An encoder hangs on a spring bracket only 0.2 mm thick, whose two wings, 18 mm wide and opposite each other, lie on a flat seat and reach out to 33 mm from the shaft axis. The part wanted here presses both wings onto that seat, using two M3 threads on a 59 mm circle at 0° and 180°. The wings must be held over their full width, yet stay free to flex inside radius 25.5 mm, where the seat is relieved. It goes on last, over the encoder's 48 mm body, and the surrounding cover leaves a round space 67.8 mm wide. Forces are small, about 20 N along the axis, in a dry closed room; 20,000 pieces a year.

Two screw heads alone would hold such thin wings only near their middles, and the free edges would let the encoder twist. One ring over both wings holds their whole width and is a single piece to handle.

The bore is 51 mm, so its edge stands right above the edge of the seat's relief and the wing starts to flex at the same line on both sides. That also leaves 1.5 mm all round the encoder as the ring passes over it. The outside is 66.6 mm, just past the middle of the wings' ends and 0.6 mm clear of the cover.

At 20 N plain DC01 is enough. The 2 mm thickness keeps the ring stiff between its two screws. It is pierced and blanked with 3.4 mm holes, tumbled so that no burr cuts the wings, and zinc plated.

The part in CadQuery (millimetres):

```python
"""Clamp ring."""

from math import cos, radians, sin
import cadquery as cq

CLEAR = {2.5: 2.9, 3: 3.4, 4: 4.5, 5: 5.5}
FLEX_TO = 25.5
WING_PCD = 59
WING_ANGLES = (0, 180)
CLAMP_D, CLAMP_T = 66.6, 2  # a ring that presses both wings down over their whole width


def polar(radius, angle):
    return radius * cos(radians(angle)), radius * sin(radians(angle))


def on_circle(pcd, angles):
    return [polar(pcd / 2, angle) for angle in angles]


WINGS = on_circle(WING_PCD, WING_ANGLES)

ring = (
    cq.Workplane("XY")
    .circle(CLAMP_D / 2)
    .circle(FLEX_TO)
    .extrude(CLAMP_T)
    .cut(cq.Workplane("XY").pushPoints(WINGS).circle(CLEAR[3] / 2).extrude(CLAMP_T))
)

result = ring
```
